- Carries the small roller that holds up the top run of a rubber track.
- Two upright lugs, 4.76 mm thick and 91 mm apart, are already welded in place. Each has a 6.6 mm hole on the roller's axis.
- The roller has two bronze-lined steel bushes of 12 mm bore and measures 90 mm over their flanges.
- Roller and axle go in together from above, between the lugs, and must come out the same way.
- The roller turns; the axle must stand still.
- Load: 5 kg of track, taken fivefold for bounce, so 250 N.
- Splashed with mud, never greased.
- Needed: 300 a year.

Because the lugs are fixed and the roller drops in from above, nothing may stick out of the axle's ends. At exactly the gap's 91 mm the axle would have no clearance at all between the lugs and would jam on its way in or out, so I make it 90.8 mm long. Both ends are tapped M6 for screws put in through the lugs. Tightened, they draw each lug in by 0.1 mm, clamp the lugs on the end faces and keep the axle from turning. The roller still has 0.8 mm of end play.

The diameter is 11.95 mm, for 0.05 mm of running clearance in the bushes. Even with the whole 250 N at mid-length the stress is only 250 x 90.8 / 4 / 168 mm³ = 34 MPa, so the bush sets the size. I choose C45 for a harder running surface than mild steel. The axle is made from 12.7 mm bar, with threads 14 mm deep and 0.5 mm chamfers, then ground centreless so the bush lining is not scored, and zinc plated.

The model, in CadQuery:

```python
"""Carrier axle."""

import cadquery as cq

LEAD = 0.5  # lead-in chamfer
RUN = 0.05  # running clearance, off the shaft
TAP_DRILL = {3: 2.5, 4: 3.3, 5: 4.2, 6: 5, 8: 6.8, 10: 8.5, 16: 14}
END_THREAD, END_DEPTHS = 10, {10: (21, 26), 6: (14, 18)}  # tapped and drilled, in the ends of shafts and pins
BUSH_12 = (12, 14, 12, 20)
CARRIER_GAP = 91  # between its lugs
CARRIER_PLAY = 0.2  # the axle is so much shorter, to drop in between them; its screws draw the lugs in
CARRIER_THREAD = 6


def turned(*profile):
    """A body of revolution about z, through (diameter, z) points."""
    return cq.Workplane("XZ").polyline([(d / 2, z) for d, z in profile]).close().revolve(360, (0, 0), (0, 1))


def end_hole(z, way, d=END_THREAD):
    """Profile points of the tapped hole in a shaft's end, from the axis to the mouth; way points into the shaft."""
    core, (tapped, drilled) = TAP_DRILL[d], END_DEPTHS[d]
    return [(0, z + way * (drilled + 0.3 * core)), (core, z + way * drilled), (core, z + way * tapped), (d, z + way * tapped), (d, z)]


d = BUSH_12[0] - RUN
length = CARRIER_GAP - CARRIER_PLAY
screw = CARRIER_THREAD

result = turned(*end_hole(0, 1, screw), (d - 2 * LEAD, 0), (d, LEAD), (d, length - LEAD), (d - 2 * LEAD, length), *end_hole(length, -1, screw)[::-1])
```
